Under the cable pedestal of a servo motor, a seal must keep oil and water out and protect the phase leads where they pass a milled window in the housing. From the pedestal's centre on the housing's flat top, with x along the shaft towards the output, the pedestal's foot is 40 mm square, with an opening of 32.4 mm along x by 19.4 mm in its middle, and stands 0.8 mm off the housing on four 5.6 mm metal pads at (±8, ±12.8); the window is 14.8 mm along x by 19.4 mm with 2.2 mm corners, centred at (-10, 0), through a wall at least 6 mm thick whose inner face must stay clear for a bracket. A 16.4 x 5.6 mm plug passes through the window, an earth screw with an 8.4 mm washer holds a lug at (11.7, -5.2) and a 4 mm pin at (8, 0); 20,000 are needed a year.

One nitrile moulding can do both jobs, so nothing separate has to be pushed into the window.

The flat part is 40 mm square and 1 mm thick. The pads stop the pedestal at 0.8 mm, so the rubber is squeezed by a fifth whatever the screws' torque. Holes 6 mm wide let the pads through to bare metal. On the output side one large opening frees the earth screw, the pin and two of the pads. Everywhere at least 3.7 mm of rubber remains to the outer edge. At the window's side away from the output, 2.6 mm of that lies on the housing and is squeezed; the rest is over the window.

A collar hangs down into the window with 0.1 mm of play a side and a 1 mm wall, so the leads touch rubber and not a cut edge. It leaves 12.6 x 17.2 mm open, and the 16.4 mm plug passes. It is 5.3 mm deep, which lines most of the wall and ends 0.7 mm short of the inner face, where the bracket slides past. It needs that much: on the side away from the output the pedestal's edge overlaps the collar and pushes it down by up to 0.2 mm, and the moulding's depth can vary by another 0.2 mm, which leaves 0.3 mm at worst. At 5.7 mm deep it would line nearly the whole wall, but some collars would stand 0.1 mm in the bracket's way. The metal left bare below the collar lies 1.1 mm behind the rubber's inner face, out of the leads' way.

The model, in build123d:

```python
"""Pedestal gasket. With a collar that lines the housing's window, so that the phase leads touch no metal edge. It is open round the pads, the earth lug and the pin."""

from build123d import *

gasket = 1
lead_window_z, lead_window, lead_window_corner = -104, (14.8, 19.4), 2.2
pedestal_z = -94
pedestal_size = 41
pedestal_corner = 2
pedestal_screws = (16, 25.6)
earth_pad_d = 5.6
opening = 34
collar_deep, collar_wall, collar_play = 5.3, 1, 0.2  # the gasket's collar in the lead window; it clears the bracket even when the pedestal pushes it down


def corners(across, along):
    return [(i * across / 2, j * along / 2) for i, j in ((1, 1), (-1, 1), (-1, -1), (1, -1))]


lead_window_at = (lead_window_z - pedestal_z, 0)
pedestal_holes = corners(*pedestal_screws)

collar, corner, pad_hole = [size - collar_play for size in lead_window], lead_window_corner - collar_play / 2, earth_pad_d + 0.4
with BuildPart() as seat:
    with BuildSketch():
        RectangleRounded(pedestal_size - 1, pedestal_size - 1, pedestal_corner)
        RectangleRounded(opening / 2 - 0.8, lead_window[1], 3, align=(Align.MIN, Align.CENTER), mode=Mode.SUBTRACT)
        with Locations((pedestal_screws[0] / 2, 0)):
            SlotCenterToCenter(pedestal_screws[1], pad_hole, rotation=90, mode=Mode.SUBTRACT)
        with Locations(*[(x, y) for x, y in pedestal_holes if x < 0]):
            Circle(pad_hole / 2, mode=Mode.SUBTRACT)
    extrude(amount=gasket)
    with BuildSketch():
        with Locations(lead_window_at):
            RectangleRounded(*collar, corner)
    extrude(amount=-collar_deep)
    with BuildSketch():
        with Locations(lead_window_at):
            RectangleRounded(*[size - 2 * collar_wall for size in collar], corner - collar_wall)
    extrude(amount=collar_deep, both=True, mode=Mode.SUBTRACT)

result = seat.part
```
